- Turns a wheel's rotation into the waving of two leg pairs in a toy spider. Millimetres: x right of the centreline, y ahead of the axle, z from the wall.
- Crank pin: 2 across, circling at radius 2 round y 0, z 10; it spans x 23.4 to 25.6.
- Tail guide: 1.8 wide at x 24.6, y −12. Supporting ribs at z 5.4; a hold-down at z 8.45.
- Leg posts: (7, 38) and (16, 26.5), 5.2 across up to z 7.6, with hubs above.
- Leg levers, z 9.1 to 11.5, have 3.2 slots at (16.5, 42.6) and (3.5, 26.5).
- Free room: y 10 to 22, from the centreline to x 26, up to z 14, but beyond x 21 only to z 8.5, under the body shell's edge; within 5 of the centreline it starts at y 12.3.
- If the legs are held, the crank must still turn, against 4 N at most.
- Greasy dust, no service. 100,000 a year.

Sliding, springing and pushing in one piece point to acetal, moulded.

An upright fork takes the crank pin. Its slot lets the pin rise and fall, and passes on only the fore-and-aft 2 mm. A bar 1.6 mm thick runs back into the guide.

The leg end is a flat plate, 2 mm thick, low enough to pass under the hubs. Two 3 mm pins stand on it, on 4.2 mm feet. Its slots ride on the posts and stop after 2.3 mm.

Between fork and plate lies a hairpin spring that reaches almost to the centreline, since long arms keep it soft. It is 1.15 mm thick, 7.5 mm high at the bend, where it bears most, and slopes to 2.8 mm at its ends. I estimate 0.7 N/mm. With the plate at one stop and the crank at the far end, 4.15 mm of travel gives 2.9 N. Rounded roots join it to bar and plate. Its fatigue life needs a test.

CAD program (build123d, mm):

```python
"""Right link. Here the axle lies at y -17, so y is 17 less than in the brief; x and z are the same."""

import functools
import math
from build123d import *

PIN_DRAFT = 0.6
LEAD_IN = 0.3
LEVER_Z = 10.3
LEVER_THICK = 2.4
FRONT_PIVOT, REAR_PIVOT = (7, 21), (16, 9.5)
POST_SHOULDER_D = 5.2
RIB_TOP = 5.4
AXLE_Y = -17
LINK_X, LINK_THICK, LINK_FOOT, LINK_PLATE_TOP, LINK_BAR_TOP, SLIDE_PLAY = 24.6, 1.6, RIB_TOP + 0.1, 7.5, 8.3, 0.2
PRONG, FORK_ROOM_TOP, FORK_TOP, GUIDE_Y, GUIDE_LENGTH = 3.2, 13.3, 15.5, -29, 2.5
CRANK = 2
CRANK_PIN_D = 2
FRONT_PIN, REAR_PIN, PIN_D, PIN_FOOT_D = (16.5, 25.6), (3.5, 9.5), 3, 4.2
HAIRPIN, HAIRPIN_R, HAIRPIN_THICK, LINK_STOP = [(26, -4.3), (-25, 1.5), (21, 1.5)], 1.6, 1.15, CRANK + 0.3
HAIRPIN_TOP, HAIRPIN_SLOPE = 13, (3, 21)  # it is tallest at its bend, which bears most, and slopes down to the bar's height
HAIRPIN_LUG, HAIRPIN_ROOTS = (20, 22, 5), (2, 1)  # the lug that joins it to the plate: its sides and its end; the radii of its roots on bar and lug
LINK_PLATE = [(21.7, 3.3), (21.7, 13), (19, 17), (19, 27.8), (5, 27.8), (2.8, 25.5), (2.8, 14), (1.2, 12), (1.2, 7.2), (11, 7.2), (13, 3.3)]


def outline(points, radius=0):
    with BuildSketch() as sketch:
        Polygon(*points, align=None)
        if radius:
            fillet(sketch.vertices(), radius)
    return sketch.sketch.face()


def box_outline(x0, x1, y0, y1, radius=0):
    return outline([(x0, y0), (x1, y0), (x1, y1), (x0, y1)], radius)


def prism(face, z0, z1, draft=0):
    """The face, drawn at z0, run up or down to z1; with draft it narrows toward z1."""
    solid = Solid.extrude(Pos(0, 0, z0) * face, (0, 0, z1 - z0))
    if draft:
        sides = [f for f in solid.faces() if f.bounding_box().size.Z > abs(z1 - z0) / 2]
        solid = solid.draft(sides, Plane((0, 0, z0), z_dir=(0, 0, z1 - z0)), draft)
    return solid


def block(x0, x1, y0, y1, z0, z1, draft=0, radius=0):
    return prism(box_outline(*sorted((x0, x1)), *sorted((y0, y1)), radius), z0, z1, draft)


def pocket(x0, x1, y0, y1, mouth, floor, draft=0, radius=0):
    """A square hole with a lead-in at its mouth; with draft it narrows from there."""
    flare = block(x0 - LEAD_IN, x1 + LEAD_IN, y0 - LEAD_IN, y1 + LEAD_IN, mouth, mouth + math.copysign(1.5 * LEAD_IN, floor - mouth), 45, radius and radius + LEAD_IN)
    return block(x0, x1, y0, y1, mouth, floor, draft, radius).fuse(flare)


def turned(points):
    """An outline in radius and z, revolved about z."""
    return Solid.revolve(Face(Wire.make_polygon([(r, 0, z) for r, z in points])), 360, Axis.Z)


@functools.cache
def make_right_link():
    """In the middle of its stroke: tail, fork for the crank pin, hairpin spring, and the plate with the two pins."""
    x0, x1, gap = LINK_X - LINK_THICK / 2, LINK_X + LINK_THICK / 2, (CRANK_PIN_D + SLIDE_PLAY) / 2
    lever_foot, pin_top = LEVER_Z - LEVER_THICK / 2, LEVER_Z + LEVER_THICK / 2 + 0.4
    lug_x0, lug_x1, lug_end = HAIRPIN_LUG
    with BuildPart() as link:
        with BuildSketch(mode=Mode.PRIVATE) as hairpin:
            with BuildLine():
                FilletPolyline(*HAIRPIN, radius=HAIRPIN_R)
            trace(line_width=HAIRPIN_THICK)
            add(box_outline(lug_x0, lug_x1, HAIRPIN[-1][1] - HAIRPIN_THICK / 2, lug_end))
            fillet(hairpin.vertices().sort_by_distance((lug_x0, HAIRPIN[-1][1] + HAIRPIN_THICK / 2))[0], HAIRPIN_ROOTS[1])
        add(prism(hairpin.face(), LINK_FOOT, HAIRPIN_TOP, PIN_DRAFT))
        with BuildSketch(Plane.XZ):
            Polygon((0, LINK_FOOT), (x1, LINK_FOOT), (x1, LINK_BAR_TOP), (HAIRPIN_SLOPE[1], LINK_BAR_TOP), (HAIRPIN_SLOPE[0], HAIRPIN_TOP), (0, HAIRPIN_TOP), align=None)
        extrude(amount=LINK_X, both=True, mode=Mode.INTERSECT)
        add(block(x0, x1, GUIDE_Y - GUIDE_LENGTH / 2 - CRANK, HAIRPIN[0][1], LINK_FOOT, LINK_BAR_TOP))
        fillet(link.edges().sort_by_distance((x0, HAIRPIN[0][1] - HAIRPIN_THICK / 2, LINK_FOOT + 1))[0], HAIRPIN_ROOTS[0])
        add(block(x0, x1, AXLE_Y - gap - PRONG, AXLE_Y + gap + PRONG, LINK_BAR_TOP, FORK_TOP, PIN_DRAFT))
        add(pocket(x0 - 1, x1 + 1, AXLE_Y - gap - 0.05, AXLE_Y + gap + 0.05, LINK_FOOT, FORK_ROOM_TOP, PIN_DRAFT), mode=Mode.SUBTRACT)
        with BuildSketch(Plane.XY.offset(LINK_FOOT)):
            add(outline(LINK_PLATE, 1))
            with Locations(FRONT_PIVOT, REAR_PIVOT):  # it rides on both posts
                SlotCenterToCenter(2 * LINK_STOP - SLIDE_PLAY, POST_SHOULDER_D + SLIDE_PLAY, rotation=90, mode=Mode.SUBTRACT)
        extrude(amount=LINK_PLATE_TOP - LINK_FOOT)
        for place in (FRONT_PIN, REAR_PIN):
            add(Pos(*place) * turned([(0, LINK_PLATE_TOP), (PIN_FOOT_D / 2, LINK_PLATE_TOP), (PIN_D / 2, lever_foot - 0.2), (PIN_D / 2, pin_top - LEAD_IN), (PIN_D / 2 - LEAD_IN, pin_top), (0, pin_top)]))
    return link.part


result = make_right_link()
```
